A laser scanner of 160 g has to look out through a narrow slot at the front of a robot's base. Its underside, 54 x 54 mm with four M3 threads 40 mm apart each way, must sit level, 36 mm above the chassis floor. The floor offers four M4 threads, 45 mm to each side of the scanner's centre and 10 mm before and behind it. The scanner's socket faces the rear, 18 mm above its underside. Design what carries it, for 2,000 robots a year that run indoors on smooth floors.

At 160 g strength is no question; the height and level of the seat are, because the scanner looks through a narrow slot. One piece of 2 mm S235, folded to a hat, sets both with four bends. Four loose posts would add parts and four separate lengths to get wrong.

The top lies 36 mm above the floor and is 54 mm deep, the same as the scanner. The legs stand 62 mm apart inside, so the four M3 screws can be driven from below on the bench before the bracket goes into the robot. The feet reach 53 mm from the middle, beyond the scanner's sides, so a driver gets at the M4 screws from straight above with the scanner already on.

Nothing rises above the seat, which leaves the socket and the view free. The bracket is powder coated against rust.

CAD program (OpenSCAD, mm):

```openscad
// Lidar bracket, drawn in its place in the robot: z = 0 is the ground and -y the front.
//
// The chassis floor's top lies at FLOOR_Z1, and the scanner's centre at x = 0, y = LIDAR_Y.

$fn = 96;
eps = 0.01;

SIDES = [1, -1];  // left, right
CLEAR_3 = 3.4;
CLEAR_4 = 4.5;
BEND_R = 2;  // inside radius
FLOOR_Z1 = 74;
SHEET_T = 2;
LIDAR_Y = -192;
LIDAR_Z = 110;
LIDAR_HOLES = 40;
LIDAR_SCREWS = [for (s = SIDES, e = [-1, 1]) [s * 45, LIDAR_Y + e * 10]];
WIDTH = 54;

function grid(dx, dy, at = [0, 0]) =
    [for (i = SIDES, j = SIDES) [at[0] + i * dx / 2, at[1] + j * dy / 2]];

// The area under the middle line of a hat, with its bends rounded.
module under(half, top, reach) {
    foot = FLOOR_Z1 + SHEET_T / 2;
    radius = BEND_R + SHEET_T / 2;
    margin = 20;
    offset(r = -radius) offset(r = 2 * radius) offset(delta = -radius)
        polygon([
            [-reach - margin, foot - margin], [reach + margin, foot - margin],
            [reach + margin, foot], [half, foot], [half, top],
            [-half, top], [-half, foot], [-reach - margin, foot]
        ]);
}

// The section of a strap with two feet on the chassis floor; half and top are its middle line.
module hat(half, top, reach) {
    intersection() {
        difference() {
            offset(delta = SHEET_T / 2) under(half, top, reach);
            offset(delta = -SHEET_T / 2) under(half, top, reach);
        }
        translate([-reach, FLOOR_Z1 - 1])
            square([2 * reach, top - FLOOR_Z1 + SHEET_T + 2]);
    }
}

module holes(d, places) {
    for (p = places)
        translate([p[0], p[1], FLOOR_Z1 - eps])
            cylinder(d = d, h = LIDAR_Z - FLOOR_Z1 + 2 * eps);
}

module bracket() {
    difference() {
        translate([0, LIDAR_Y, 0])
            rotate([90, 0, 0])
                linear_extrude(height = WIDTH, center = true)
                    hat(32, LIDAR_Z - SHEET_T / 2, LIDAR_SCREWS[0][0] + 8);
        holes(CLEAR_4, LIDAR_SCREWS);
        holes(CLEAR_3, grid(LIDAR_HOLES, LIDAR_HOLES, [0, LIDAR_Y]));
    }
}

bracket();
```
